- Crossbeam at the front of a screeding robot; a 16 kg head sweeps along it. 300 a year; grit, splashes.
- Datum: mid-length, lower rail's centre line; x along, z up, mm.
- Front: two size 15 rails, 712 long, at z 0 and 120; M4 every 60 from x ±30 to ±330. Their lower sides need a straight reference.
- Rear: flat on a 10 mm wall up to z 65. M6 from behind at x ±120, ±240, z 0 and 47; M5 from the front at x ±285, z 47.
- Rear top: 15 mm square rack at z 142.5, M4 at x ±65, ±195, ±325.
- Ends: stop plates, M5 at z 47 and 90.
- Switches in front: M4 at x ±322, z 91; leads enter near x ±270 and leave behind at ±70.
- Tool loads, 146 ahead of the front face: 310 N up, 150 N sideways.
- Room: 740 long. Keep it light.

The rails need a straight, stiff seat, and the robot is carried by hand. A solid 20 × 174 × 720 mm bar would weigh 6.8 kg. A hollow 6063 extrusion with 4 mm walls weighs about 4.1 kg, and 216 m a year can carry a die.

Webs 10 mm thick stand exactly where screws go: at both rails, and at z 47 and 90. The top 14 mm is solid for the rack's screws. Rear M6 and front M4 threads share the lower web, but lie 30 mm apart along it.

The tool's 310 N at 146 mm makes 45 N m, or about 380 N on each rail at 120 mm spacing.

An extrusion isn't true enough for rails. The rear face is milled flat first, then both seats, 1 mm deep, and their lower shoulders in one set-up, so the rails come out parallel. The switch leads run inside a hollow, out of the mortar.

The part in build123d (millimetres):

```python
"""Beam. Here z counts from the floor, so the lower rail's centre line lies at z 155; y runs forward, with the rear face at 503 and the front face at 523."""

from build123d import *

PITCH = {3: 0.5, 4: 0.7, 5: 0.8, 6: 1, 8: 1.25, 16: 1.5}
CLEAR = {3: 3.4, 4: 4.5, 5: 5.5, 6: 6.6, 8: 9}
WAYS = {"+X": (1, 0, 0), "-X": (-1, 0, 0), "+Y": (0, 1, 0), "-Y": (0, -1, 0), "+Z": (0, 0, 1), "-Z": (0, 0, -1)}
SIDES = (1, -1)  # right, left
PLATE = 10  # frame plates
BRUSHED = 0.2


def seats(way, level, points):
    """Places on a face square to an axis, their z pointing out of the work; points give the other two coordinates."""
    k = "XYZ".index(way[1])
    return [Plane((*p[:k], level, *p[k:]), x_dir=(0, 1, 0) if k == 0 else (1, 0, 0), z_dir=WAYS[way]).location for p in points]


def paired(points):
    return [(side * x, y) for side in SIDES for x, y in points]


def grid(xs, ys):
    return [(x, y) for x in xs for y in ys]


def flanks(x, points):
    """The same places on the right and on the left flank."""
    return seats("+X", x, points) + seats("-X", -x, points)


def below(places, depth):
    return [place * Pos(0, 0, -depth) for place in places]


BODY_HALF = 291
BODY_FRONT = 503
SKIN_T = 1
FRAME_HALF = BODY_HALF - SKIN_T
FRAME_X = FRAME_HALF - PLATE / 2  # middle of a side plate
BEAM_HALF, BEAM_LOW, BEAM_TOP, BEAM_T, BEAM_WALL = 360, 131, 305, 20, 4
BEAM_FACE = BODY_FRONT + BEAM_T
RAIL_ZS, WEB_ZS, WEB_T, BEAM_CROWN = (155, 275), (202, 245), 10, 14
RAIL_XS = [60 * k - 330 for k in range(12)]
RAIL_W = 15
RAIL_SEAT, SEAT_W, SHOULDER = BEAM_FACE - 1, 17, (6, 2.5)  # each rail lies on a milled seat, against a milled shoulder
RACK_S = 15
RACK_LOW = BEAM_TOP - RACK_S
END_T = 6
SWITCH_X, SWITCH_Z = 322, 246  # screw holes; the switches' top edges lie 2 below the carriages on the upper rail
SWITCH_HOLES, BEAM_OUTLETS = paired([(270, 229)]), paired([(70, 213)])
BEAM_SCREWS = seats("-Y", BODY_FRONT - PLATE, paired(grid((120, 240), (RAIL_ZS[0], WEB_ZS[0]))))
BEAM_CORNER_SCREWS = seats("+Y", BEAM_FACE, paired([(FRAME_X, WEB_ZS[0])]))
RAIL_SCREWS = seats("+Y", RAIL_SEAT + 9.7, grid(RAIL_XS, RAIL_ZS))
RACK_SCREWS = seats("+Y", BEAM_FACE, paired(grid((65, 195, 325), [RACK_LOW + RACK_S / 2])))
END_SCREWS = flanks(BEAM_HALF + END_T, grid([BODY_FRONT + BEAM_T / 2], WEB_ZS))
SWITCH_SCREWS = seats("-Y", BODY_FRONT, paired([(SWITCH_X, SWITCH_Z)]))


def block(xs, ys, zs, mode=Mode.ADD):
    with Locations((sum(xs) / 2, sum(ys) / 2, sum(zs) / 2)):
        Box(abs(xs[1] - xs[0]), abs(ys[1] - ys[0]), abs(zs[1] - zs[0]), mode=mode)


def window(xs, ys, radius):
    with Locations((sum(xs) / 2, sum(ys) / 2)):
        RectangleRounded(abs(xs[1] - xs[0]), abs(ys[1] - ys[0]), radius, mode=Mode.SUBTRACT)


def half_section(points):
    """Half the section of a round piece, as (diameter, z) corners."""
    with BuildSketch(Plane.XZ) as section:
        Polygon(*[(d / 2, z) for d, z in points], align=None)
    return section.sketch


def bore(places, d, depth, lead_in=0):
    """Plain holes; a lead-in breaks the mouth."""
    mouth = [(d + 2 * lead_in, 0), (d, -lead_in)] if lead_in else [(d, 0)]
    with Locations(*places):
        add(Solid.revolve(half_section([(0, 0), *mouth, (d, -depth), (0, -depth)]).face(), 360, Axis.Z), mode=Mode.SUBTRACT)


def tapped(places, m, depth):
    """Blind threads: the tap drill goes two pitches deeper and ends in its point."""
    core, floor = m - PITCH[m], depth + 2 * PITCH[m]
    with Locations(*places):
        add(Solid.revolve(half_section([(0, 0), (m, 0), (m, -depth), (core, -depth), (core, -floor), (0, -floor - 0.3 * core)]).face(), 360, Axis.Z), mode=Mode.SUBTRACT)


def countersunk(places, m, depth):
    """Holes for ISO 10642 screws."""
    bore(places, CLEAR[m], depth, (2.24 * m - CLEAR[m]) / 2)


def beam_cells():
    """The hollows of the extrusion, as heights from and to; the screws go into the webs between them."""
    webs = sorted((*RAIL_ZS, *WEB_ZS))
    return list(zip([BEAM_LOW + BEAM_WALL, *[z + WEB_T / 2 for z in webs]], [*[z - WEB_T / 2 for z in webs], BEAM_TOP - BEAM_CROWN]))


def beam_section(stock=0):
    """As extruded, the rear face has stock to be milled off."""
    with BuildSketch() as section:
        with Locations((BEAM_FACE, BEAM_LOW)):
            Rectangle(BEAM_T + stock, BEAM_TOP - BEAM_LOW, align=(Align.MAX, Align.MIN))
        with Locations(*[(BEAM_FACE, z - RAIL_W / 2 + 0.5) for z in RAIL_ZS]):
            Rectangle(SHOULDER[1], SHOULDER[0], align=(Align.MIN, Align.MAX))
        for zs in beam_cells():
            window((BODY_FRONT + BEAM_WALL, BEAM_FACE - BEAM_WALL), zs, 2)
    return section.sketch


with BuildPart() as beam:
    extrude(Plane.YZ * beam_section(), amount=BEAM_HALF, both=True)
    chamfer(beam.faces().filter_by(Axis.X).edges(), BRUSHED)  # the sawn ends are brushed
    for z in RAIL_ZS:
        block((-BEAM_HALF, BEAM_HALF), (RAIL_SEAT, BEAM_FACE + SHOULDER[1]), (z - RAIL_W / 2, z - RAIL_W / 2 + SEAT_W), Mode.SUBTRACT)
    tapped(below(RAIL_SCREWS, 9.7), 4, 12)
    tapped(below(BEAM_SCREWS, PLATE), 6, 12)
    tapped(below(END_SCREWS, END_T), 5, 14)
    bore(BEAM_CORNER_SCREWS, CLEAR[5], BEAM_T)
    bore(SWITCH_SCREWS, CLEAR[4], BEAM_T)
    countersunk(RACK_SCREWS, 4, BEAM_T)
    bore(seats("+Y", BEAM_FACE, SWITCH_HOLES), 12, BEAM_WALL)  # the limit switches' leads go in here
    bore(seats("-Y", BODY_FRONT, BEAM_OUTLETS), 12, BEAM_T / 2)  # and come out here

result = beam.part
```
